Datum: robot's centre; x forward, y left.

- Ties four 25 mm square posts at x −195 and 185, y ±143, and carries drives.
- A lifting mast needs x −155 to 133, y ±56 open. Two steel straps span that opening at x 107 and −129, with M4 screws at y ±73. They bring 234 N sideways and up to 510 N upward.
- Three upright door spindles, 8 mm thick here, at (−31, ±150) and (247, 0). Each arrives sideways from outside, with its door. Bearing below and motor above share M4 screws 56 mm apart.
- Covers: front, inner face x 268, M3 screws at y ±62; rear, x −287, M4 at y ±80; all 20 mm above the shelf's underside.
- Cable bundles, 33 mm, in grommets for 38 mm holes, at (186, ±60); filler pipe, 22 mm, at (−240, 55).
- Four radars stand in the corners, at (226, ±128) and (−245, ±128), facing out at 45°, each on two M3 screws 50 mm apart.
- Peroxide vapour. 200 a year.

Nearly everything here is a hole in the right place, so a laser-cut sheet does the work: 3 mm aluminium 5052-H32, which bends and welds well, powder coated with the frame.

The mast's opening is 296 × 128 mm, 4 mm clear at each end and 8 mm at each side. The straps bridge it, and their sideways push runs in the sheet's own plane, where it is stiff.

A door comes with its spindle already in its bearings. The spindle holes are therefore slots, 12 mm wide and open to the shelf's edge, and the whole door slides in from outside. One pair of 4.5 mm holes then serves both bearing and motor.

Tabs bent up 30 mm, two in front and one 184 mm wide behind, meet the covers. Clinch nuts in tabs and sheet give threads that 3 mm of aluminium could not. Post openings have 0.4 mm of play for welding, and the pipe's hole is 28 mm.

CAD program (CadQuery, mm):

```python
"""Upper shelf."""

import math
import cadquery as cq


def pair(x, y):
    return [(x, -y), (x, y)]


WALL = 3  # of the covers, which are formed and hot-bent ABS
BOND = 0.1  # glue line
TOWER = (-290, 279, 170, 62)
PANEL_FACE = 273
PANEL_T = 2
HATCH_X = -31
DOOR_Y, DOOR_BACK = 150, 24  # the spindle's place; from it to the inside of a door
FRONT_DOOR_X = PANEL_FACE - PANEL_T - DOOR_BACK
FILLER_AT = (-240, 55)
HEAD_X = -11
FRAME_T = 3
CLINCH = {3: (4.2, 6.3, 1.5), 4: (5.4, 7.9, 2), 5: (6.4, 8.7, 2), 6: (8.7, 11, 4)}  # self-clinching nuts by thread: hole, diameter, height
SHELF = (-279, 260, 162.5, 56)
POST = 25
POST_XS = (-195, 185)
POST_Y = 143
SHELL_BOLTS = [(y, 20) for y in (-62, 62)]  # y and height above the shelf
COVER_BOLTS = [(y, 20) for y in (-80, 80)]
RADAR_BOLTS = pair(0, 25)
RADAR_AT = [(226, -128, -45), (-245, -128, -135), (-245, 128, 135), (226, 128, 45)]  # x, y and heading
TRUNKS, TRUNK_HOLE = pair(186, 60), 38  # cable ways
HOUSING_PITCH = 56
SHAFTS = [(HEAD_X + 118, 30), (HEAD_X - 118, -30)]
CARRIAGE = (288, 112, 6)
BRIDGE_BOLT = 73
FILLER_D = 22


def oblong(at, width, height, radius):
    """Rounded blocks, as thick as the shelf."""
    return cq.Workplane("XY").pushPoints(at).rect(width, height).extrude(FRAME_T).edges("|Z").fillet(radius)


def holes(d, at):
    return cq.Workplane("XY").pushPoints(at).circle(d / 2).extrude(FRAME_T)


def bolt_holes(d, at, x):
    """Holes through the tabs at x; the places are in y and z."""
    return cq.Workplane("YZ", origin=(x, 0, 0)).pushPoints(at).circle(d / 2).extrude(12, both=True)


def flange(x, rise, length, y, width, t=FRAME_T):
    """A tab bent up at the end of a shelf; x is its outer face."""
    way = math.copysign(1, x)
    end = x - way * (length + t / 2)
    return (
        cq.Workplane("XZ", origin=(0, y, 0))
        .moveTo(end, 0)
        .lineTo(x - way * 2 * t, 0)
        .tangentArcPoint((x, 2 * t), relative=False)
        .lineTo(x, rise)
        .lineTo(x - way * t, rise)
        .lineTo(x - way * t, 2 * t)
        .tangentArcPoint((x - way * 2 * t, t), relative=False)
        .lineTo(end, t)
        .close()
        .extrude(width / 2, both=True)
    )


DOORS = [
    cq.Location((HATCH_X, -DOOR_Y, 0)),
    cq.Location((HATCH_X, DOOR_Y, 0), (0, 0, 180)),
    cq.Location((FRONT_DOOR_X, 0, 0), (0, 0, 90)),
]  # right, left, front
RADARS = [cq.Location((x, y, 0), (0, 0, heading)) for x, y, heading in RADAR_AT]
HOUSING_BOLTS = [(k * HOUSING_PITCH / 2, 0) for k in (-1, 1)]


def at_units(units, points):
    return [(unit * cq.Location((x, y, 0))).toTuple()[0][:2] for unit in units for x, y in points]


front, rear = PANEL_FACE - PANEL_T - WALL - BOND, TOWER[0] + WALL
shelf_rear, shelf_front, half, radius = SHELF

# the sheet, with tabs for front shell and rear cover
plate = oblong([((shelf_rear + shelf_front) / 2, 0)], shelf_front - shelf_rear, 2 * half, radius)
plate = plate.union(flange(rear, 30, 12, 0, 184))
for y, _ in SHELL_BOLTS:
    plate = plate.union(flange(front, 30, 12, y, 28))

# holes for posts, door bearings and cables
plate = (
    plate.cut(oblong([at for x in POST_XS for at in pair(x, POST_Y)], POST + 0.4, POST + 0.4, 1.5))
    .cut(holes(4.5, at_units(DOORS, HOUSING_BOLTS)))
    .cut(holes(TRUNK_HOLE, TRUNKS))
    .cut(bolt_holes(CLINCH[3][0], SHELL_BOLTS, front))
    .cut(bolt_holes(CLINCH[4][0], COVER_BOLTS, rear))
)

plate = plate.cut(oblong([(HEAD_X, 0)], CARRIAGE[0] + 8, 128, 6))
for door in DOORS:
    plate = plate.cut(cq.Workplane(obj=oblong([(0, -15)], 12, 42, 5.9).val().moved(door)))  # the spindle slides in here
plate = (
    plate.cut(holes(FILLER_D + 6, [FILLER_AT]))
    .cut(holes(CLINCH[3][0], at_units(RADARS, RADAR_BOLTS)))
    .cut(holes(CLINCH[4][0], [at for x, _ in SHAFTS for at in pair(x, BRIDGE_BOLT)]))
    .cut(oblong(pair(80, 117), 120, 50, 12))
    .cut(oblong(pair(-122, 116), 90, 44, 12))
)

result = plate
```
